- Holds a fixed camera on the axis of an underwater vehicle's rear dome.
- Datum: dome centre; x out through the dome, z up.
- Camera: 19 × 19 × 16 mm, 12 g, its back at x = −8. M2 threads in both sides at x = 0. The lead leaves from the middle of its back.
- Support: the inner face of a 2 mm sheet-metal upright at x = −38. The upright has a Ø80 window with a flat sill at z = −23; below z = −28 it bends inward into a shelf.
- The upright bears directly on a metal seat to shed heat, so nothing may come between the two.
- Four M3 screws on a radius of 44.5 mm, at −15°, 55°, 125° and 195° from y toward z, go through mount and upright.
- A circuit board begins at x = −44.
- Dry air. 50 a year.

The upright's outer face must stay on its metal seat, so the mount fastens from behind and reaches out through the window. Its flange is a 2 mm disc of Ø97 on the inner face, cut off at z = −25. That covers the sill by 2 mm and stays 3 mm above the bend.

From the flange a hollow cone carries the camera forward, Ø44 at the root and Ø33 at the tip, with a wall of about 2 mm. For a 12 g camera this is ample, and the shape is easy to print in PA12 powder, which can be shaken out of the open back.

The pocket is 19.4 mm square and 16 mm deep, 0.2 mm clear on each side. A Ø5 hole in its floor passes the lead. The M2 screws enter from the sides through deep counterbores, which leave a 2.3 mm cheek for the heads to clamp on.

The model, in build123d:

```python
"""Rear camera mount. Its flange lies behind the tray's arch, so that the tray bears on the dome seat."""

import math
from build123d import *

PRINT_GAP = 0.2
M2_CLEAR = 2.4
M3_CLEAR = 3.4
DOME_Z = 11
SEAT_SPIGOT = 25
BULKHEAD_D, BULKHEAD_T, BULKHEAD_SCREW_R, BULKHEAD_ANGLES = 97, 2, 44.5, (-15, 55, 125, 195)
BULKHEAD_X = -DOME_Z - SEAT_SPIGOT
CAMERA_W = 19
CAMERA_LENGTH = 16
CAMERA_SCREW_X = 8
CARRIER_R = 27
CARRIER_CHEEK = 12
CAMERA_WAY_D = 5
PEDESTAL_D, PEDESTAL_TIP_D, REAR_CAMERA_X = 44, 33, -8
TRAY_SILL = -23
TRAY_X = BULKHEAD_X - BULKHEAD_T


def outline(corners, plane=Plane.XY):
    """A polygon of (u, v) corners; a third number rounds that corner."""
    with BuildSketch(plane) as sketch:
        with BuildLine():
            Polyline([corner[:2] for corner in corners], close=True)
        make_face()
        for u, v, *radius in corners:
            if radius:
                fillet(sketch.vertices().sort_by_distance((u, v))[0], radius[0])
    return sketch.sketch


def polar(r, angle):
    return r * math.cos(math.radians(angle)), r * math.sin(math.radians(angle))


CAMERA_POCKET = CAMERA_W + 2 * PRINT_GAP


def across(y, x=0, z=0):
    """A place whose z points outboard."""
    return Plane((x, y, z), x_dir=(1, 0, 0), z_dir=(0, math.copysign(1, y), 0))


def bulkhead_face():
    with BuildSketch(Plane.YZ.offset(TRAY_X)) as sketch:
        Circle(BULKHEAD_D / 2)
        with Locations([polar(BULKHEAD_SCREW_R, angle) for angle in BULKHEAD_ANGLES]):
            Circle(M3_CLEAR / 2, mode=Mode.SUBTRACT)
    return sketch.sketch


front = REAR_CAMERA_X + CAMERA_LENGTH
with BuildPart() as part:
    extrude(bulkhead_face(), -BULKHEAD_T)
    split(bisect_by=Plane.XY.offset(TRAY_SILL - 2))
    revolve(outline([(TRAY_X, 0), (TRAY_X, PEDESTAL_D / 2), (front, PEDESTAL_TIP_D / 2, 3), (front, 0)]), Axis.X)
    revolve(outline([(TRAY_X - BULKHEAD_T, 0), (TRAY_X - BULKHEAD_T, PEDESTAL_D / 2 - 2), (REAR_CAMERA_X - 2, PEDESTAL_TIP_D / 2), (REAR_CAMERA_X - 2, 0)]), Axis.X, mode=Mode.SUBTRACT)
    with BuildSketch(Plane.YZ.offset(REAR_CAMERA_X)):
        RectangleRounded(CAMERA_POCKET, CAMERA_POCKET, 2)
    extrude(amount=CAMERA_LENGTH, mode=Mode.SUBTRACT)
    with Locations([across(side * CARRIER_R, REAR_CAMERA_X + CAMERA_SCREW_X) for side in (1, -1)]):
        CounterBoreHole(M2_CLEAR / 2, 2.3, CARRIER_R - CARRIER_CHEEK, CARRIER_R)
    with Locations(Plane.YZ):
        Hole(CAMERA_WAY_D / 2)

result = part.part
```
